Two trailing arms lead the rear axle of a light delivery vehicle and meet at one ball joint under the chassis. This part joins the arms and holds the joint.

Datum: the ball's centre, with distances to each side and to the rear.
- Arms: steel box tubes 38.1 mm square, undersides 9.5 mm below the ball. Their middles start 34 mm out and 42 mm back, and run to 324 mm out and 419 mm back.
- Joint: a 30.08 mm knurled body, pressed in from below, with a 36 mm flange. It needs 6 mm of grip.
- A cross tube and a tray lie 34 mm ahead of the ball; the part swings 6 degrees up and down.
- Loads at the ball: 2 kN fore and aft, 1.3 kN vertical.
- Road spray. 200 a year.

All the neighbours meet in one level plane, the arms' undersides, so a flat plate does the job. It is laser-cut from 6.35 mm S355, which gives the joint its 6 mm of grip, and the hole is bored to 30 mm for the press fit.

The outline follows the arms. Each lies on the plate for about 70 mm, with a margin of some 12 mm outside it for the weld. In front the plate ends 28 mm ahead of the ball, so it clears the cross tube and the tray as it swings.

The vertical load bends the plate between ball and arms: 1.3 kN x 42 mm = 55 N m. There the plate is 147 mm wide, and the stress is about 55 MPa. The fore-and-aft force acts at the ball, 12.7 mm above the plate's middle, and can add 2 kN x 12.7 mm = 25 N m. Together that makes 80 N m and about 81 MPa, under a quarter of the steel's yield strength of 355 MPa.

The part in FreeCAD (millimetres):

```python
"""Yoke plate. The origin lies on its underside, 15.9 mm straight below the ball's centre; +y points to the rear."""

import math
import FreeCAD as App
import Part
from FreeCAD import Vector

BALL_BODY = 30
PLATE_THIN = 6.35


def both_sides(half):
    """The corners of a symmetric outline, from those of its right half."""
    return half + [(-c[0], *c[1:]) for c in reversed(half) if c[0]]


def outline(corners):
    """A closed outline through corners (u, v, radius), anticlockwise."""
    points = [Vector(c[0], c[1], 0) for c in corners]
    arcs = []
    for k, (p, c) in enumerate(zip(points, corners)):
        a = (p - points[k - 1]).normalize()
        b = (points[(k + 1) % len(points)] - p).normalize()
        radius, half_turn = c[2], a.getAngle(b) / 2
        setback = radius * math.tan(half_turn)
        middle = p + (b - a).normalize() * (radius / math.cos(half_turn) - radius)
        arcs.append((p - a * setback, middle, p + b * setback))
    edges = []
    for k, (start, middle, end) in enumerate(arcs):
        edges.append(Part.Arc(start, middle, end).toShape())
        edges.append(Part.LineSegment(end, arcs[(k + 1) % len(arcs)][0]).toShape())
    return Part.Face(Part.Wire(edges))


plate = outline(both_sides([(18, -28, 18), (104, 80, 8), (60, 108, 8)])).extrude(Vector(0, 0, PLATE_THIN))
result = plate.cut(Part.makeCylinder(BALL_BODY / 2, PLATE_THIN))
Part.show(result)
```
